- Upright wall of a forklift's lifting housing, welded between forks and hood. Datum: centre line, fork tops (z = 0), mm.
- Forks: 120 wide, 57 deep, at x = ±222.5. Each pushes up with 5 kN.
- Housing: 564 wide to z = 528, narrowing to 508 at 687.
- Battery slides through: 260 wide, centre x = −55, between tray (z = 92) and roof (359). Two M6 screws: x = −155 and 45, z = 76.
- Fitted through the wall later: pump, 87 wide at x = 143, with a screw head that stands out to x = 189, z = 110 to 420; equipment plates, x = −241 to −52 and 43 to 247, z = 387 to 654.
- Lidar inside: M4 screws at x = ±18, z = −38; scans below z = −52.
- Sensor at x = 50, z = 25; a socket reaches its lock nut, 24 across flats, through a 36 hole.
- Cover, ten M4: (±265, 390), (±265, 520), (±200, 675), (0, 675), (0, 390), (143, 91), (201, 240).
- 300 a year.

This wall is mostly openings, and the load allows it. The narrowest strip, between battery and pump, is 19 mm wide. Even if one fork's whole 5 kN ran through 19 × 12.7 mm, that would be 21 N/mm². Strength alone would accept thinner plate; 12.7 mm gives the M4 and M6 threads full depth and takes the countersunk lidar screws.

The battery's opening is flush with tray and roof, so nothing catches as it slides, with 2 mm to spare at each side. The pump's slot, 94 wide, runs up into the right-hand equipment bay, so pump and plates all go in from this side after welding.

At the bottom the wall sits over the forks and drops 57 mm between them. There it is notched 290 mm wide, to z = −51, so the lidar's window looks out underneath.

S355 plate is laser-cut, then drilled and tapped. Its edges are brushed while it is flat.

The model, in CadQuery:

```python
"""Rear wall, lying with its outer face on z = 0. Its y is the height above the floor: the fork tops, the brief's z = 0, are at y = 110."""

import cadquery as cq

T5 = 4.76
T13 = 12.7
SLOT_PLAY = 0.2  # a plate in its slot before welding, each side
SIDES = (-1, 1)
CLEAR = {3: 3.4, 4: 4.5, 5: 5.5, 6: 6.6, 8: 9, 10: 11}
FRAME_HALF = 282
KNEE_Z = 638
FRAME_TOP = 797
TOP_HALF = 254
HOOD_BEND = 10
FORK_SPREAD = 325
FORK_H = 57
FORK_BEND = 9
LOWERED_TOP = 85
LIFTED = 25
FORK_TOP = LOWERED_TOP + LIFTED
BATTERY_X, BATTERY_W, BATTERY_H, TRAY_Z = -55, 260, 260, 197
SLIDE_T = 5
BATTERY_PLAY = 2
SLIDE_Z = TRAY_Z + T5
BATTERY_Z = SLIDE_Z + SLIDE_T
ROOF_Z = BATTERY_Z + BATTERY_H + BATTERY_PLAY
BATTERY_SCREWS = [(BATTERY_X + s * 100, TRAY_Z - 11) for s in SIDES]
PUMP_X = 143
REAR_SCREWS = [(s * 265, z) for s in SIDES for z in (500, 630)] + [(x, 785) for x in (-200, 0, 200)] + [(0, 500), (PUMP_X, 201), (201, 350)]
REAR_LIDAR_Z = 58
SCAN_NOTCH_HALF = 145
DETECTOR_X = 50
DETECTOR_RISE = 25
DETECTOR_WELL = 36
DETECTOR_AT = (DETECTOR_X, FORK_TOP + DETECTOR_RISE)


def both_sides(half):
    """A closed outline from its right half."""
    return half + [(-x, *rest) for x, *rest in reversed(half)]


def rounded(corners):
    """A polygon of corners (x, y) or (x, y, radius)."""
    points = [c[:2] for c in corners]
    shape = cq.Sketch().polygon(points + points[:1])
    for x, y, *radius in corners:
        if radius and radius[0]:
            shape = shape.vertices(cq.selectors.NearestToPointSelector((x, y, 0))).fillet(radius[0]).reset()
    return shape


def oblong(x0, y0, x1, y1, radius=0):
    return rounded([(x0, y0, radius), (x1, y0, radius), (x1, y1, radius), (x0, y1, radius)])


HOUSING_TOP = [(FRAME_HALF, KNEE_Z), (TOP_HALF, FRAME_TOP, HOOD_BEND + T5)]
REAR_LIDAR_SCREWS = [(s * 18, 14) for s in SIDES]

inner = FORK_SPREAD / 2 - SLOT_PLAY
bay = [(43, 490, 8), (252, 490, 8), (252, KNEE_Z, 8), (231, 774, 8), (43, 774, 8)]
notch = [(SCAN_NOTCH_HALF, REAR_LIDAR_Z + 1, 3), (SCAN_NOTCH_HALF, FORK_TOP - FORK_H, 2)]  # it frees the rear lidar's whole window
outline = rounded(both_sides(notch + [(inner, FORK_TOP - FORK_H, 3), (inner, FORK_TOP, FORK_BEND + T5), (FRAME_HALF, FORK_TOP, 2)] + HOUSING_TOP))
windows = [
    rounded([(-x, z, r) for x, z, r in reversed(bay)]),
    rounded(bay[:1] + [(PUMP_X - 47, 490, 8), (PUMP_X - 47, 212, 8), (PUMP_X + 47, 212, 8), (PUMP_X + 47, 490, 8)] + bay[1:]),
    oblong(BATTERY_X - BATTERY_W / 2 - BATTERY_PLAY, SLIDE_Z, BATTERY_X + BATTERY_W / 2 + BATTERY_PLAY, ROOF_Z, 4),  # flush with tray and roof
]

wall = cq.Workplane("XY").placeSketch(outline).extrude(T13)
for points, d in ((REAR_SCREWS, 4), (BATTERY_SCREWS, 6), ([DETECTOR_AT], DETECTOR_WELL)):
    wall = wall.pushPoints(points).circle(d / 2).cutThruAll()
for window in windows:
    wall = wall.cut(cq.Workplane("XY").placeSketch(window).extrude(T13))

# the rear lidar's screws, countersunk in the outer face
outer_face = cq.Workplane(cq.Plane((0, REAR_LIDAR_Z, 0), (-1, 0, 0), (0, 0, -1)))
wall = wall.copyWorkplane(outer_face).pushPoints(REAR_LIDAR_SCREWS).cskHole(CLEAR[4], 2.24 * 4, 90)

result = wall
```
